A rover's camera mast has a 25 mm column in a plastic hub. This hand screw locks it there. One a year.

Everything is measured from the column's axis, along the screw.
- The column's surface is at 12.5 mm.
- The hub's boss ends at 26 mm and holds a brass M8 insert, 12 mm long, flush with its end.
- Leg sockets on both sides, and an antenna above, reach out to about 41 mm. Gloved fingers need to work well clear of them, beyond 80 mm. Nothing should stand out past 120 mm.

The column must not slip under 50 N along its length. No tools are allowed. People will knock the handle when they load the rover: it has to survive 100 N across its outer end. It stands in sun and sand.

Fingers can work only beyond 80 mm, so the screw gets a long 8 mm stem and the grip sits at its end. The grip is 13 mm thick and 20.5 mm long, reached by a short cone, and ends 106 mm from the column's axis.

The knock decides the material. At the boss the lever is 80 mm, and an M8 thread has a core of 6.5 mm: 100 × 80 / 27 = 296 MPa. That would bend 6061, while 7075-T6 yields near 500 MPa.

Fingers on a 13 mm grip give perhaps 0.5 N m, which presses the tip on the column with about 0.5 / (0.2 × 0.008) = 310 N. With friction of 0.15 at the tip and at the hub's bore opposite, it holds about 90 N.

The tip is chamfered, to enter the insert. The piece is turned from bar; the thread is cut close to the collet before the slender stem is drawn out.

CAD program (CadQuery, mm):

```python
"""Lock handle. Its M8 tip locks the column in the hub.

z runs outward from the tip, which lies on the column's surface, 12.5 mm from its axis. HANDLE_L is measured from the axis.
"""

import cadquery as cq

COLUMN_D = 25
HANDLE_L = 106

handle = (
    cq.Workplane("XZ")
    .polyline([
        (0, 0),
        (8 / 2, 0),
        (8 / 2, HANDLE_L - 38),
        (13 / 2, HANDLE_L - 33),
        (13 / 2, HANDLE_L - COLUMN_D / 2),
        (0, HANDLE_L - COLUMN_D / 2),
    ])
    .close()
    .revolve(360, (0, 0), (0, 1))
    .faces("<Z").edges().chamfer(1)
    .faces(">Z").edges().chamfer(1.5)
)

result = handle
```
